A fogger's spray head tilts between two lugs and is locked by clamping one of them. At each lug a washer separates head and lug; on the clamped side it holds the aim.

- Head side: a flat plastic pad, 32 mm across but cut off straight 12.5 mm behind the pivot, with small pockets in its face and a central spigot 18 mm across and 0.7 mm high.
- Lug side: a flat plastic face, 1.3 mm from the pad before clamping, in a channel 35 mm wide that ends 10 mm above the pivot.
- Clamp: 1.9 kN along the pivot.
- Holding torque: 4 N·m about the pivot, without visible rocking of the head.
- The washer stays on the head while that is lowered between the lugs.
- It may get wet with disinfectant or insecticide, at 5 to 40 °C.
- Two per product: 20,000 a year.

To hold 4 N·m under 1.9 kN, friction should act as far out as the pad allows. The washer is 32 mm across, like the pad. With a bore of 17.6 mm, and counting only where pad and lug both back it, its mean friction radius is about 12.3 mm, so the coefficient needed is 4 / (1,900 x 0.0123) = 0.17. Dry rubber on plastic gives well over that; the wet value is to be tested.

The material is NBR of 90 Shore A, which stands the liquids. It is hard and only 1.5 mm thick, so the clamped head doesn't rock on it. It is 0.2 mm thicker than the 1.3 mm gap. Rubber this hard would take about 1 kN to squeeze by that much, so the plastic lug springs out instead, which gives a light drag before locking. Under the clamp it presses into the pad's pockets, which key it to the head.

The bore is 0.4 mm smaller than the spigot and grips it during assembly. A steel-rule die cuts the ring from sheet.

The model, in FreeCAD:

```python
"""Friction washer."""

import FreeCAD as App
import Part
from FreeCAD import Vector

PAD_R = 16
SPIGOT_R = 9
FRICTION_WASHER = (2 * PAD_R, 2 * SPIGOT_R - 0.4, 1.5)


def make_ring(outside, bore, thickness):
    disc = Part.makeCylinder(outside / 2, thickness)
    hole = Part.makeCylinder(bore / 2, thickness + 2, Vector(0, 0, -1))
    return disc.cut(hole)


result = make_ring(*FRICTION_WASHER)
Part.show(result)
```
